- Joins a 28 mm square servo motor to a belt case and encloses brake, coupling and shaft bearings.
- Datum: motor face, z = 0.
- Motor: pilot 22 x 2 mm; four M2 through-bolts on a 23 mm square reach z 8.
- Coupling: 12 mm across, to z 16.7.
- Brake: z 17.4 to 33, largest diameter 21.95 mm, held from behind by three M2 x 12 screws on a 17 mm circle, 3 mm deep in it. Heads 3.8 x 2 mm.
- Two bearings, 11 mm outside, 5 mm wide each, from z 33.1.
- Belt case: face at z 42, wall 2.5 mm thick with an opening 22 mm wide and 23 mm long; four M2.5 x 8 screws on a 23 mm square, in slots. The housing slides 1 mm there to tension the belt. A pulley turns at z 45.
- Brake lead: 3.5 mm, leaving sideways at z 5. Its boot has a 4 mm neck and a flange 8 x 1.4 mm; it slides in with the brake.
- Belt pull 20 N. 3,000 a year.

Motor and housing should share one outline, so I saw it from a 28 mm square 6063 extrusion with 2 mm corner chamfers, 42 mm long plus a 2 mm pilot.

A 22 mm bore from the motor's end takes motor pilot, coupling and brake down to a floor at z 33, and leaves 3 mm of wall. An 11 mm seat for the bearings follows, to z 43.1. It closes to a 9.5 mm lip that holds their outer rings; the brake closes the other side.

The brake's screws pass through the 9 mm floor. Their heads fall on the pilot's rim, where a round counterbore would leave only a skin, so I mill notches 4.4 mm wide, open to the side. The 2 mm heads end level with the pilot, which is 21.9 mm across and slides in the belt case.

A groove 28 mm long beside the bore lets the brake's wires in with it and leaves 1.7 mm of wall. It ends in a pocket and a 4 mm notch, open to the motor's face, so a finished lead drops in and the motor shuts it.

CAD program (CadQuery, mm):

```python
"""Brake housing."""

import cadquery as cq

EDGE, LEAD_IN = 0.3, 0.5
PITCH = {2: 0.4, 2.5: 0.45, 3: 0.5, 4: 0.7, 5: 0.8}
CLEARANCE = {2: 2.4, 2.5: 2.9, 3: 3.4, 4: 4.5, 5: 5.8}  # ISO 273 medium, but coarse for M5
RUN_OUT = 2  # pitches drilled beyond a thread
POINT = 0.3  # height of a drill's point, in diameters


def shaft(d, z0, z1, c0=0, c1=0):
    """One diameter of a turned outline, chamfered by c0 and c1 at its ends."""
    return [(d - 2 * c0, z0)] * bool(c0) + [(d, z0 + c0), (d, z1 - c1)] + [(d - 2 * c1, z1)] * bool(c1)


def bore(d, z0, z1, c0=0, c1=0):
    """One diameter of a bored outline, with lead-ins c0 and c1."""
    return [(2 * d - size, z) for size, z in shaft(d, z0, z1, c0, c1)]


SHAFT_BEARING = (5, 11, 5)
PILOT_D = 22
PILOT_PLAY = 0.1
FRAME = 28
FRAME_CHAMFER = 2
BRAKE_HOUSING_L = 42
MOTOR_PITCH = 23
PILOT_L = 2
CAP_WALL = 1.5
BRAKE_FLOOR_Z = 33
BRAKE_SCREW_R, BRAKE_SCREW_START, BRAKE_SCREW_COUNT = 8.5, 90, 3
BRAKE_HEAD_ROOM = 4.4  # DIN 974-1 for M2; open to the pilot's rim, where a counterbore would leave only a skin
BRAKE_TAP = (2, 4)
TIE_TAP, MOTOR_TAP = (2, 9), (2.5, 6.5)
BRAKE_END_Z = BRAKE_HOUSING_L + PILOT_L
SHAFT_BEARING_Z = BRAKE_FLOOR_Z + 0.1  # the brake keeps the bearings in their seat without squeezing them
SHAFT_SEAT_END, SHAFT_LIP_D = SHAFT_BEARING_Z + 2 * SHAFT_BEARING[2], 9.5
BRAKE_HOUSING_INSIDE = (bore(PILOT_D, 0, BRAKE_FLOOR_Z, LEAD_IN) + bore(SHAFT_BEARING[1], BRAKE_FLOOR_Z, SHAFT_SEAT_END, EDGE)
                        + bore(SHAFT_LIP_D, SHAFT_SEAT_END, BRAKE_END_Z))
BRAKE_PILOT = shaft(PILOT_D - PILOT_PLAY, BRAKE_HOUSING_L, BRAKE_END_Z, 0, EDGE)
BOOT_WALL = CAP_WALL
BOOT_LAP = 2
BRAKE_NOTCH_W = 4
BRAKE_LEAD_Z = 5
BRAKE_NOTCH_L = BRAKE_LEAD_Z + BRAKE_NOTCH_W / 2
BRAKE_POCKET_AT, BRAKE_POCKET_W, BRAKE_POCKET_L = FRAME / 2 - BOOT_WALL - BRAKE_NOTCH_W / 2, BRAKE_NOTCH_W + 2 * BOOT_LAP, BRAKE_NOTCH_L + 0.5
WIRE_WAY_D, WIRE_WAY_AT, WIRE_WAY_L = 8, 8.3, 28  # groove in which the brake's two wires slide in with it


def turned(outline):
    """Solid turned piece, from the diameters and heights of its outside."""
    outline = [(0, outline[0][1])] + outline + [(0, outline[-1][1])]
    points = list(dict.fromkeys((round(d / 2, 4), round(z, 4)) for d, z in outline))
    return cq.Workplane("XZ").polyline(points).close().revolve(360, (0, 0, 0), (0, 1, 0))


def drilled(d, depth):
    """Start of a drilled hole's outline: its point, up to the full diameter at depth below z = 0."""
    return [(0, -depth - POINT * d), (d, -depth)]


def tapped_hole(d, depth):
    core = d - PITCH[d]
    return turned(drilled(core, depth + RUN_OUT * PITCH[d]) + [(core, -depth)] + shaft(d, -depth, 0))


def tapped_holes(plane, tap):
    """Tapped holes in the motor's pattern, going down from a workplane."""
    hole = tapped_hole(*tap).val()
    return plane.rarray(MOTOR_PITCH, MOTOR_PITCH, 2, 2).eachpoint(lambda loc: hole.moved(loc))


front = cq.Workplane("XY").workplane(invert=True)  # looks toward -Z, where the motor is
back = cq.Workplane("XY", origin=(0, 0, BRAKE_HOUSING_L))

housing = (
    cq.Workplane("XY")
    .rect(FRAME, FRAME)
    .extrude(BRAKE_HOUSING_L)
    .edges("|Z")
    .chamfer(FRAME_CHAMFER)
    .union(turned(BRAKE_PILOT))
    .cut(turned(BRAKE_HOUSING_INSIDE))
    .cut(tapped_holes(front, TIE_TAP))
    .cut(tapped_holes(back, MOTOR_TAP))
)

# notches in the pilot for the heads of the brake screws
head_notches = (
    back.polarArray(2 * BRAKE_SCREW_R, BRAKE_SCREW_START, 360, BRAKE_SCREW_COUNT)
    .slot2D(2 * BRAKE_SCREW_R + BRAKE_HEAD_ROOM, BRAKE_HEAD_ROOM)
    .extrude(PILOT_L)
)
screw_holes = (
    back.polarArray(BRAKE_SCREW_R, BRAKE_SCREW_START, 360, BRAKE_SCREW_COUNT)
    .circle(CLEARANCE[BRAKE_TAP[0]] / 2)
    .extrude(BRAKE_FLOOR_Z - BRAKE_HOUSING_L)
)
housing = housing.cut(head_notches).cut(screw_holes)

wire_way = cq.Workplane("XY").center(WIRE_WAY_AT, 0).circle(WIRE_WAY_D / 2).extrude(WIRE_WAY_L)
housing = housing.cut(wire_way)

# pocket and notch for the boot of the brake's lead
pocket = (
    cq.Workplane("XY")
    .center(BRAKE_POCKET_AT, 0)
    .slot2D(BRAKE_POCKET_W + BRAKE_NOTCH_W, BRAKE_NOTCH_W, 90)
    .extrude(BRAKE_POCKET_L)
    .union(
        cq.Workplane("XY")
        .center(BRAKE_POCKET_AT / 2, 0)
        .rect(BRAKE_POCKET_AT, BRAKE_POCKET_W + BRAKE_NOTCH_W)
        .extrude(BRAKE_POCKET_L)
    )
)
notch = cq.Workplane("XY").center(FRAME / 2, 0).rect(4 * BOOT_WALL, BRAKE_NOTCH_W).extrude(BRAKE_NOTCH_L)
housing = housing.cut(pocket).cut(notch)

result = housing
```
